We need the moving rod of a short electric actuator. It slides in a 9.1 mm plastic guide and sticks out of it by up to 171 mm. Its inner end, the datum, butts against the drive nut's flange. The nut's body and a bush on the screw's tip, both 6.7 mm across, sit inside it: the nut's body stays in the first 8.5 mm, and the bush slides along the bore beyond, where the screw's end comes to 167.5 at most.

Two screw points of 2 mm enter from opposite sides at 5. At the outer end a plastic ball is pinned on: an M2.5 set screw crosses at 190, turned 45° from the first pair, and the ball's socket ends at 195.5.

The drive pushes and pulls with 120 N, and somebody may knock the ball sideways with 20 N, 174 mm beyond the guide. It shows, so it should look good. Indoors, 25 a year.

A 9 mm tube with a 1 mm wall runs in the 9.1 mm guide and leaves a 7 mm bore, 0.3 mm more than the nut and bush inside. That is a stock size in aluminium, so the rod is sawn to 195.5 mm and never turned.

The sideways knock governs. 20 N x 174 mm = 3,480 N mm on a section modulus of 45 mm³ gives 77 MPa, under half of what 6063-T6 bears before it yields. The 120 N of pull puts 60 N on each screw point, or about 30 MPa on the 1 mm wall.

The cross holes are 2.05 and 2.55 mm, each 0.05 over its screw, so there is little lost motion. Both go through both walls and are drilled in one jig, which keeps the 45° between them the same on every rod, so rods can be swapped. Polishing gives the look and a smooth sliding surface.

The part in FreeCAD (millimetres):

```python
"""Short rod."""

import FreeCAD as App
import Part
from FreeCAD import Vector

SHORT = 185
SPIGOT_L = 9
CAP_T = 1.5
ROD_D = 9
ROD_WALL = 1
SLIDER_LIP = 1.5
DOG_HOLE = 2.05
DOG_Z = 8
NUT_FLANGE = 1.5
NUT_Z = SPIGOT_L + SLIDER_LIP
ROD_Z = NUT_Z + NUT_FLANGE
BALL_OUT, ROD_SHORT = 24, 3  # ball centre beyond the guide when run in; rod end short of the ball centre
PIN_HOLE = 2.55
PIN_BACK = 8.5
PIN_TURN = 45


def radial(turn, r, z):
    """On a round face at height z, with its own z pointing outward."""
    return App.Placement(Vector(0, 0, 0), App.Rotation(Vector(0, 0, 1), turn)) * App.Placement(Vector(r, 0, z), App.Rotation(Vector(0, 1, 0), 90))


def rod_length(tube):
    return tube + CAP_T + BALL_OUT - ROD_SHORT - ROD_Z


def rod_holes(tube):
    """The cross holes for the two screw points (dogs) and for the ball's pin, with their sizes."""
    return [(radial(0, ROD_D / 2, DOG_Z - SLIDER_LIP - NUT_FLANGE), DOG_HOLE), (radial(PIN_TURN, ROD_D / 2, rod_length(tube) - PIN_BACK + ROD_SHORT), PIN_HOLE)]


tube = SHORT

rod = Part.makeCylinder(ROD_D / 2, rod_length(tube))
rod = rod.cut(Part.makeCylinder(ROD_D / 2 - ROD_WALL, rod_length(tube)))
for place, size in rod_holes(tube):
    hole = Part.makeCylinder(size / 2, ROD_D + 2, Vector(0, 0, 1), Vector(0, 0, -1))
    rod = rod.cut(hole.transformed(place.toMatrix()))

result = rod
Part.show(result)
```
